One fitting splits the water in a pool cleaner at up to 2.2 bar: about 6 L/min must leave downwards as a narrow jet on to a turbine, and about 8 L/min go to each of two side hoses. From the point where the passages meet, the side hoses (8 mm bore) start at x = ±36.5 mm and the supply hose (12 mm bore) at y = +12 mm, all level and each held by a 6 mm wide clamp; below, an ASA boss has a 10.1 mm bore from z = -7.5 mm, narrowing by 0.55 degrees a side, and it opens into the turbine's round chamber from z = -25 mm on its +y side to z = -38 mm on its -y side. The moulder's core pins may be 12 diameters long at most, and 30,000 fittings are needed a year.

ASA cements to the ASA boss, so the joint needs no seal or screws.

All three hose barbs lie in one plane. The mould parts there, which leaves the barbs free of undercuts, and three side cores form the passages. The side bores are 5.6 mm at the mouth and about 45 mm long, or 8 diameters. The supply bore is 9.2 mm.

The nozzle points down in a tapered spigot that fits the boss with about 0.05 mm all round for cement. Its tip is at z = -22 mm, 3 mm short of the chamber's nearest edge.

The nozzle is 3 mm at the tip and about 2.7 mm at its inner end, because its pin draws out downwards. That throat of 5.6 mm² passes 5.6 × 20 m/s = 6.7 L/min at 2 bar before losses.

Each barb's crest is 1.2 mm over its hose's bore, with a plain length behind it for the clamp.

The model, in CadQuery:

```python
"""Nozzle cross."""

import math
import cadquery as cq

BORE_DRAFT = 0.55
X, Y, Z = (1, 0, 0), (0, 1, 0), (0, 0, 1)
SIDES = (1, -1)
NOZZLE_D = 3
HOSE_X = 36.5
BARB = 14
SHORT_BARB = 11
CROSS_BARB = 12
VENTURI_HOSE = (8, 12)
SUPPLY_HOSE = (12, 16)


def slope(angle):
    return math.tan(math.radians(angle))


def turned(outline, origin=(0, 0, 0), way=Z):
    """An (r, z) outline revolved about z, then placed at origin with its z along way."""
    solid = cq.Workplane("XZ").polyline(outline).close().revolve(360, (0, 0, 0), (0, 1, 0))
    return cq.Workplane(obj=solid.val().moved(cq.Plane(origin, normal=way).location))


def peg(d, length, origin, way=Z, draft=0):
    """A round boss or hole, d across at its origin, that narrows along way by its draft."""
    return turned([(0, 0), (d / 2, 0), (d / 2 - length * slope(draft), length), (0, length)], origin, way)


def barb(bore, z, length=BARB):
    """The outline of a barb for hose of that bore, from its shoulder at z."""
    r = bore / 2
    return [(r + 0.15, z), (r + 0.15, z + 0.6 * length), (r + 0.6, z + 0.6 * length + 0.5), (r - 0.4, z + length)]


end = HOSE_X + SHORT_BARB

part = turned([(0, -7), (2, -7), (5.5, -6.5), (7.5, -4), (7.5, CROSS_BARB - 0.2), *barb(SUPPLY_HOSE[0], CROSS_BARB), (0, CROSS_BARB + BARB)], way=Y)
for s in SIDES:
    part = part.union(turned([(0, 0), (5.3, 0), (5.3, HOSE_X - 0.2), *barb(VENTURI_HOSE[0], HOSE_X, SHORT_BARB), (0, end)], way=(s, 0, 0)))
part = part.union(turned([(0, 0), (5.07, 0), (4.88, -19), (3.2, -22), (0, -22)]))

for s in SIDES:
    part = part.cut(peg(5.6, end - 2, (s * end, 0, 0), (-s, 0, 0), BORE_DRAFT))
part = part.cut(peg(9.2, CROSS_BARB + BARB + 3.5, (0, CROSS_BARB + BARB, 0), (0, -1, 0), BORE_DRAFT))
part = part.cut(peg(NOZZLE_D, 20, (0, 0, -22), Z, BORE_DRAFT))

result = part
```
